- Lower tool that supports a terminal while a punch curls its barrel round the bare wire.
- Datum: the ram's axis; heights from the underside of the applicator's base.
- It stands on the base at 6 mm, and the terminal lies at 33 mm. Its back bears on the body, 3 mm in front of the axis, in a pocket 30.2 mm wide.
- The punch is 4 mm thick, from 3 to 7 mm in front of the axis. Its mouth is 2.0 mm wide, and its legs go down 6 mm past the terminal's seat.
- Next in front stands another anvil, which the punch must clear by 0.3 mm.
- Two M4 screws, 10 mm either side of the axis at 17 mm height, clamp it, and the fixed tools in front of it, to the body.
- Crimp: 2.0 x 1.2 mm, about 5 kN for the whole terminal. The anvil must be centred on the punch at assembly.
- 600 a year, without spares.

Only a narrow tongue can enter the punch's mouth. It is 1.96 mm wide, which leaves 0.02 mm a side, and 8 mm high, so that the punch's legs stop nearly 2 mm above its root.

The whole 5 kN on it gives 5,000 / (1.96 x 4.3) = 593 N/mm². Soft steel would be squashed, so the blade is D2, hardened and ground. Wire erosion then cuts the outline at full hardness and holds the tongue's width.

Below the tongue the blade widens to 30 mm, through a 2 mm radius at the root. That brings the pressure on the base down to 5,000 / (30 x 4.3) = 39 N/mm².

The thickness is 4.3 mm for a 4 mm punch. The extra 0.3 mm holds the next anvil away from the punch.

A hollow of 3 mm radius, 0.14 mm deep, shapes the underside of the crimp. The 4.5 mm screw holes and the pocket's play let the setter centre the tongue before tightening.

CAD program (build123d, mm):

```python
"""Conductor anvil."""

from build123d import *

RUN = 0.04  # play of a ground sliding face
CLEAR = {3: 3.4, 4: 4.5, 5: 5.5, 6: 6.6, 8: 9, 10: 11}
BASE_T = 6
STRIP_Z = 33
CONDUCTOR_Y, CONDUCTOR_CRIMP = (-7, -3), (2, 1.2)  # crimp width and height
TOOL_GAP = 0.3  # in front of each punch, to the next anvil and to the cutter; the punches' play is 0.08
ANVIL_JOINT = CONDUCTOR_Y[0] - TOOL_GAP
NEST_R, NEST_DEEP = 1.5, 0.07  # the hollow in an anvil's top, in crimp widths
ANVIL_HALF = 15
ANVIL_SCREWS = [(-10, 17), (10, 17)]
X, Y, Z = (1, 0, 0), (0, 1, 0), (0, 0, 1)
CUT = Mode.SUBTRACT


def mirrored(half):
    """A whole outline from its right half."""
    return [*half, *[(-p[0], *p[1:]) for p in reversed(half) if p[0]]]


def pad(sketch, axis, span, mode=Mode.ADD):
    """Extrudes a sketch over a span of an axis."""
    plane = {X: Plane.YZ.offset(min(span)), Y: Plane.XZ.offset(-min(span)), Z: Plane.XY.offset(min(span))}[axis]
    extrude(plane * sketch, abs(span[1] - span[0]), dir=axis, mode=mode)


def outline(corners):
    """A polygon; a corner's third number is its radius."""
    with BuildSketch() as sketch:
        with BuildLine():
            Polyline([c[:2] for c in corners], close=True)
        make_face()
        for u, v, radius in (c for c in corners if len(c) == 3):
            fillet(sketch.vertices().sort_by_distance((u, v, 0))[0], radius)
    return sketch.sketch


def circles(d, places=((0, 0),)):
    with BuildSketch() as sketch:
        with Locations(*places):
            Circle(d / 2)
    return sketch.sketch


def drill(d, axis, span, places=((0, 0),)):
    pad(circles(d, places), axis, span, CUT)


span = (ANVIL_JOINT, CONDUCTOR_Y[1])
crimp = CONDUCTOR_CRIMP

width, tongue = crimp[0], (crimp[0] - RUN) / 2
with BuildPart() as blade:
    pad(outline(mirrored([(ANVIL_HALF, BASE_T), (ANVIL_HALF, STRIP_Z - 11), (tongue, STRIP_Z - 8, 2), (tongue, STRIP_Z)])), Y, span)
    drill(2 * NEST_R * width, Y, span, [(0, STRIP_Z + (NEST_R - NEST_DEEP) * width)])
    drill(CLEAR[4], Y, span, ANVIL_SCREWS)

result = blade.part
```
